Rear wheel for a tracked pool robot; two per robot, 80,000 a year. A pinion drives it from inside and it drives the rubber track.

Distances run outward from the shoulder on the axle. The wheel turns on a fixed plastic bush, tapered 0.75 degrees, which is 21.7 mm thick at its outer end. A flange at 36.8 mm keeps the wheel on. The pinion has 18 teeth, module 1.5, 20 degrees. It lies between 1.5 and 13.5 mm, with its axis 36 mm from the wheel's.

The track is 41 mm wide and wraps half the wheel, with its inner face at 62.5 mm radius. Its teeth stand 10 mm apart, are 2.6 mm high, and taper from 6.4 to 4.6 mm. A guide rib 3 mm wide and 2.3 mm high runs at 20 mm.

Torque is 3.5 N m, 5.5 at peak, at 27 rpm, in chlorinated water with sand.

Pinion and axis distance fix the gear: 36 mm at module 1.5 means 48 teeth more than the pinion, so a ring of 66. The track fixes the rim: 40 teeth at 10 mm pitch put the pitch line at 63.7 mm radius, just inside the band.

Both sets of teeth belong to one PP moulding. At peak the ring's teeth carry 5.5 N m / 49.5 mm = 111 N, which is about 12 MPa at their roots, so plain PP is enough.

The web lies 14 mm from the inner face, just clear of the pinion, and leaves a cup for the ring gear. Five ribs stiffen the outer side, with five 24 mm holes between them. A 3.6 mm groove in the rim holds the track's guide rib and keeps the track from walking off.

The bore has the bush's own taper, with 0.3 mm of play. The wheel is 36 mm wide, 0.8 mm less than its room.

The model, in build123d:

```python
"""Drive wheel. z runs outward from its inner face, which lies 0.5 mm outside the axle's shoulder; TRACK_X, GUIDE_X and WHEEL_X are measured from the robot's middle, with the shoulder at 159.5."""

import functools
import math
from build123d import *

WALL = 2.5
DRAFT, FINE_DRAFT = 1, 0.75
PLAY = 0.3  # on the diameter of wet plain bearings
TRACK_X, TRACK_WIDTH = 159, 41
TRACK_INNER = 62.5
WHEEL_TEETH = 40
GUIDE_X, GUIDE_WIDTH = TRACK_X + TRACK_WIDTH / 2, 3  # the rib that keeps the track in the wheels' grooves
WHEEL_X, WHEEL_WIDTH, WHEEL_ROOT, WHEEL_WEB = 160, 36, 59.5, 14
HUB_BORE = 22  # at the outer end; wheels and bushes are drafted alike
MODULE = 1.5
BACKLASH = 0.3
RING_TEETH = 66


def lean(height, draft=DRAFT):
    return abs(height) * math.tan(math.radians(draft))


def polar(radius, degrees, z=0):
    return Vector(radius * math.cos(math.radians(degrees)), radius * math.sin(math.radians(degrees)), z)


def outline(points):
    """A face in XY through (x, y) or (x, y, corner radius)."""
    area = sum(a[0] * b[1] - a[1] * b[0] for a, b in zip(points, [*points[1:], points[0]]))
    face = Face(Wire.make_polygon([(p[0], p[1], 0) for p in (points if area > 0 else points[::-1])]))
    for x, y, radius in (p for p in points if len(p) > 2 and p[2] > 0):
        face = face.fillet_2d(radius, [face.vertices().sort_by_distance((x, y, 0))[0]])
    return face


def panel(x0, x1, y0, y1, radius=0):
    return outline([(x0, y0, radius), (x1, y0, radius), (x1, y1, radius), (x0, y1, radius)])


def prism(face, z0, z1, draft=0):
    """The face at z0, drawn out to z1 and narrowing by the draft."""
    solid = Solid.extrude(face, (0, 0, abs(z1 - z0)))
    if draft:
        solid = solid.draft([f for f in solid.faces() if abs(f.normal_at().Z) < 0.5], Plane.XY, draft)
    return Pos(0, 0, z0) * (solid if z1 > z0 else solid.mirror(Plane.XY))


def pad(x0, x1, y0, y1, root, tip, radius=0, draft=FINE_DRAFT):
    """A drafted block that has these sizes at its tip."""
    more = lean(tip - root, draft)
    return prism(panel(min(x0, x1) - more, max(x0, x1) + more, min(y0, y1) - more, max(y0, y1) + more, radius and radius + more), root, tip, draft)


def peg(d, root, tip, at=(0, 0), draft=FINE_DRAFT):
    """A boss or a cored hole along z that has the diameter d at its tip."""
    plane = Plane((at[0], at[1], root), x_dir=(1, 0, 0), z_dir=(0, 0, tip - root))
    if draft:
        return Solid.make_cone(d / 2 + lean(tip - root, draft), d / 2, abs(tip - root), plane)
    return Solid.make_cylinder(d / 2, abs(tip - root), plane)


def rod(d, z0, z1, at=(0, 0)):
    return peg(d, z0, z1, at, 0)


def turned(profile, at=(0, 0)):
    """A solid about z from (radius, z) or (radius, z, corner radius)."""
    return Pos(*at) * Solid.revolve(Plane.XZ * outline(profile), 360, Axis.Z)


def around(solid, count, start=0):
    return [solid.rotate(Axis.Z, start + 360 * k / count) for k in range(count)]


def gear_outline(teeth, grow, z, inner):
    """Involute teeth of 20 degrees, one of them on +x; with inner, the room inside a ring gear."""
    pitch = MODULE * teeth / 2
    base = pitch * math.cos(math.radians(20))
    root, tip = (pitch - MODULE, pitch + 1.25 * MODULE) if inner else (pitch - 1.25 * MODULE, pitch + MODULE)
    involute = lambda r: math.tan(a := math.acos(min(base / r, 1))) - a
    width = math.pi * MODULE / 2 + (BACKLASH if inner else -BACKLASH) / 2
    half = lambda r: math.degrees(width / 2 / pitch + involute(pitch) - involute(r) + grow / r)
    radii, edges = (root, pitch, tip), []
    for k in range(teeth):
        up, down = ([polar(r + grow, 360 * k / teeth + way * half(r), z) for r in radii[::-way]] for way in (-1, 1))
        edges += [Edge.make_three_point_arc(*up), Edge.make_line(up[2], down[0]), Edge.make_three_point_arc(*down),
                  Edge.make_line(down[2], polar(root + grow, 360 * (k + 1) / teeth - half(root), z))]
    return Wire(edges)


def gear(teeth, wide, narrow, inner=False):
    """Drafted teeth between two heights."""
    less = lean(narrow - wide, FINE_DRAFT)
    return Solid.make_loft([gear_outline(teeth, less / 2, wide, inner), gear_outline(teeth, -less / 2, narrow, inner)], ruled=True)


GROOVE_Z = GUIDE_X - WHEEL_X


@functools.cache
def wheel_blank():
    """Toothed rim with its groove, web, ribs and hub."""
    def teeth(z, less):
        steps = ((WHEEL_ROOT, -1.7), (TRACK_INNER, -0.9), (TRACK_INNER, 0.9), (WHEEL_ROOT, 1.7))
        return Wire.make_polygon([polar(r - less, 360 * (k + 0.5) / WHEEL_TEETH + math.degrees((s - math.copysign(less, s)) / r), z) for k in range(WHEEL_TEETH) for r, s in steps])

    half, rim, hub, bore = GUIDE_WIDTH / 2 + PLAY, WHEEL_ROOT - WALL, HUB_BORE / 2 + WALL, HUB_BORE / 2
    less = lean(WHEEL_WIDTH / 2, FINE_DRAFT)
    with BuildPart() as wheel:
        for start, end in ((GROOVE_Z - half, 0), (GROOVE_Z + half, WHEEL_WIDTH)):
            add(Solid.make_loft([teeth(start, 0), teeth(end, less)], ruled=True))
        add(rod(2 * WHEEL_ROOT - 0.5, GROOVE_Z - half, GROOVE_Z + half))
        for start, end in ((WHEEL_WEB, 0), (WHEEL_WEB + WALL, WHEEL_WIDTH)):
            more = lean(end - start, FINE_DRAFT)
            add(turned([(hub + more, start), (rim - more, start), (rim, end), (hub, end)]), mode=Mode.SUBTRACT)
        add(around(pad(hub - 1, rim + 0.8, -0.8, 0.8, WHEEL_WEB + 1, WHEEL_WIDTH - 3), 5, 90))
        add(turned([(0, 0), (bore - lean(WHEEL_WIDTH, FINE_DRAFT), 0), (bore, WHEEL_WIDTH - 0.6), (bore + 0.6, WHEEL_WIDTH), (0, WHEEL_WIDTH)]), mode=Mode.SUBTRACT)
    return wheel.part


ring = MODULE * RING_TEETH / 2 + 1.25 * MODULE + 2.2
with BuildPart() as wheel:
    add(wheel_blank())
    # ring gear, with a gap on +y
    add(peg(2 * ring, WHEEL_WEB + 1, 1) - gear(RING_TEETH, 0, WHEEL_WEB + 1, inner=True).rotate(Axis.Z, 90))
    with BuildSketch(Plane.XY.offset(WHEEL_WEB)):
        with PolarLocations(34, 5, 126):
            Circle(12)
    extrude(amount=WALL, mode=Mode.SUBTRACT)

result = wheel.part
```
